One phase of a 15 kV switchgear cabinet needs a bar that carries 600 A between its two switches, passing behind another phase's terminals and inside a third phase's bar, with 178 mm of air to both; we build 300 cabinets a year. Taking the middle of the cabinet and the rear face of the row of 50 mm wide links as datum, the bar is bolted by M12 to its own links at x ±395, and to insulated supports by M10, 131 mm behind that face, where the supports' flat sides face inward at x ±352. The inner phase's links are at x ±135 with bolt heads standing 7.5 mm behind the datum face, the outer phase's bar has legs whose inner sides are at x ±602 and bolt heads that begin 378.6 mm behind it, and a fault of 14 kA, with a first peak of 36 kA, must not bring the bars together.

Clearance decides the shape. The bar has to go round the inner phase and stay inside the outer one, so it is a wide U with its feet turned outward.

Its cross run is centred 192 mm behind the links. That leaves 179.5 mm to the inner phase's bolt heads and 181.6 mm to the outer one's, both just above 178. The legs stand 48 mm inboard of the M12 holes, which keeps them 182 mm from the inner links and gives the bolt heads flat metal beyond the bend.

I use 50 x 10 mm aluminium 1350, laser-cut and bent. It carries 600 A / 500 mm² = 1.2 A/mm², and 1.6 beside a 13.5 mm hole. The inside bend radius is 15 mm, one and a half thicknesses.

At the fault's peak the run is pushed with 2 x 10⁻⁷ x 36 000² / 0.198 = 1.3 kN/m. It is held only at its legs, 694 mm apart, so its bending is to be proved by a fault test.

CAD program (FreeCAD, mm):

```python
"""Middle bus."""

import FreeCAD as App
import Part
from FreeCAD import Vector

CLEARANCE = {4: 4.2, 6: 6.6, 8: 9, 10: 11, 12: 13.5, 16: 17}  # holes by bolt or rivet
PITCH, BAY_X = 260, 395
POLES = (BAY_X - PITCH, BAY_X, BAY_X + PITCH)
POST_H = 165
BAR_W = 50
BUS_T = 10
PLATE_T = 8
BAR_BEND = 1.5
BUS_JOG = 48
BUS_END = 22
BUS_POST_Y = 218
MIDDLE_BUS_Y = 279
FRAME_Y = 260
TERMINAL_Y = FRAME_Y - POST_H
X, Y, Z = Vector(1, 0, 0), Vector(0, 1, 0), Vector(0, 0, 1)


def both_sides(half):
    """A run of points from the middle outward, with its mirror image before it."""
    return [*[(-u, *rest) for u, *rest in half[::-1]], *half]


def round_corners(shape, corners, radius):
    """Fillets the edges along z that stand at the given (x, y) corners."""
    edges = [
        e for e in shape.Edges
        if any((e.CenterOfMass - Vector(x, y, 0)).Length < 0.01 for x, y in corners)
    ]
    return shape.makeFillet(radius, edges)


LINK_BACK = TERMINAL_Y - PLATE_T  # rear face of the links, where they lap the switch's terminals


def bus_bar(pole, run_y):
    """Joins the two poles of one phase, round the back of the phase between them."""
    leg, run, end = pole - BUS_JOG, run_y - LINK_BACK, pole + BUS_END
    h = BUS_T / 2

    # Section with sharp corners
    run_outside, run_inside = (leg + h, run + h), (leg - h, run - h)
    foot_outside, foot_inside = (leg - h, 0), (leg + h, BUS_T)
    outline = both_sides([run_outside, foot_inside, (end, BUS_T), (end, 0), foot_outside, run_inside])
    points = [Vector(x, y, -BAR_W / 2) for x, y in outline]
    bar = Part.Face(Part.makePolygon(points + points[:1])).extrude(Z * BAR_W)

    # Bends
    inside_radius = BAR_BEND * BUS_T
    bar = round_corners(bar, both_sides([run_inside, foot_inside]), inside_radius)
    bar = round_corners(bar, both_sides([run_outside, foot_outside]), inside_radius + BUS_T)

    # Bolt holes in the feet and the legs
    holes = [Part.makeCylinder(CLEARANCE[12] / 2, BUS_T, Vector(x, 0, 0), Y) for x in (-pole, pole)]
    holes.append(Part.makeCylinder(CLEARANCE[10] / 2, 2 * pole, Vector(-pole, BUS_POST_Y - LINK_BACK, 0), X))
    return bar.cut(holes)


result = bus_bar(POLES[1], MIDDLE_BUS_Y)
Part.show(result)
```
